- Job: hold the front end of the pin on which a mobile robot's front caster beam rocks, and carry the front laser scanner's bracket.
- Datum: the robot's centre line and the floor.
- Pin: 25 mm, lengthwise, 120 above the floor. Its other end sits in a bulkhead 68 mm behind this part.
- Stands on a base plate whose top is at 38. Two ribs from the bulkhead meet its back at 26 to 34 mm either side of centre, up to a height of 74.
- A pin keeper, 60 x 22 x 5, lies on the front face, held by two M6 screws 40 apart at a height of 100.5.
- The scanner bracket bears on the front face from 137 up to 172, with two M6 screws 44 apart at 151.
- Loads: when the casters hit a floor joint in reverse, the pin pushes 5.4 kN up, and the flange of the beam's front bush, 39 mm across round the pin, pushes 1.9 kN forward on the back face.
- 200 a year, indoors.

The forward push decides the thickness. It acts 46 mm above the ribs, so the plate bends with 1,900 x 46 = 87 N m. At 90 wide and 12 thick that is 40 MPa, low enough for a welded part that sees it at every joint. The pin's 5.4 kN upward presses its eye with 5,400 / (25 x 12) = 18 MPa. It also pulls the plate with 5,400 / (90 x 12) = 5 MPa, which makes 45 MPa on the back face at the ribs' tops, still low enough.

I laser-cut it from S355 and weld it to base plate and ribs. The eye is reamed after welding, in line with the bulkhead's, because weld heat would tilt a finished hole.

The top ends at 168. That leaves 14 mm of plate above the scanner's screws and stays below the bracket's upper face. Both top corners are cut off by 12 mm. All four M6 threads go right through, twelve turns deep, so no nuts have to be reached between cheek and bulkhead.

CAD program (CadQuery, mm):

```python
"""Nose cheek, drawn lying flat: x runs across from the robot's centre line, y is the height above the floor, and z runs forward from the back face."""

import cadquery as cq

CLEARANCE = 30
LIDAR_Z = 172
THIN = 8
THICK = 12
NOSE_CHEEK_W = 90
PIVOT_Z = 120
PIN_D = 25
PIN_SLOT = (5.2, 4)
KEEPER = (60, 22, 5)
KEEPER_PITCH = 40
LIDAR_BOLT_PITCH = 44
LIDAR_BOLT_Z = 151


def pair(x, y):
    return [(-x, y), (x, y)]


def both_halves(points):
    """An outline from its right half."""
    return [*points, *((-x, y) for x, y in reversed(points))]


FLOOR_Z = CLEARANCE + THIN
KEEPER_DROP = PIN_D / 2 - PIN_SLOT[1] + KEEPER[1] / 2
KEEPER_HOLES = pair(KEEPER_PITCH / 2, PIVOT_Z - KEEPER_DROP)
LIDAR_BOLTS = pair(LIDAR_BOLT_PITCH / 2, LIDAR_BOLT_Z)


def cheek(width, top):
    outline = both_halves([(width / 2, FLOOR_Z), (width / 2, top - 12), (width / 2 - 12, top)])
    return (
        cq.Workplane("XY")
        .polyline(outline)
        .close()
        .extrude(THICK)
        .pushPoints([(0, PIVOT_Z)])
        .circle(PIN_D / 2)
        .cutBlind(THICK)
        .pushPoints(KEEPER_HOLES)
        .circle(6 / 2)
        .cutBlind(THICK)
    )


result = (
    cheek(NOSE_CHEEK_W, LIDAR_Z - 4)
    .pushPoints(LIDAR_BOLTS)
    .circle(6 / 2)
    .cutBlind(THICK)
)
```
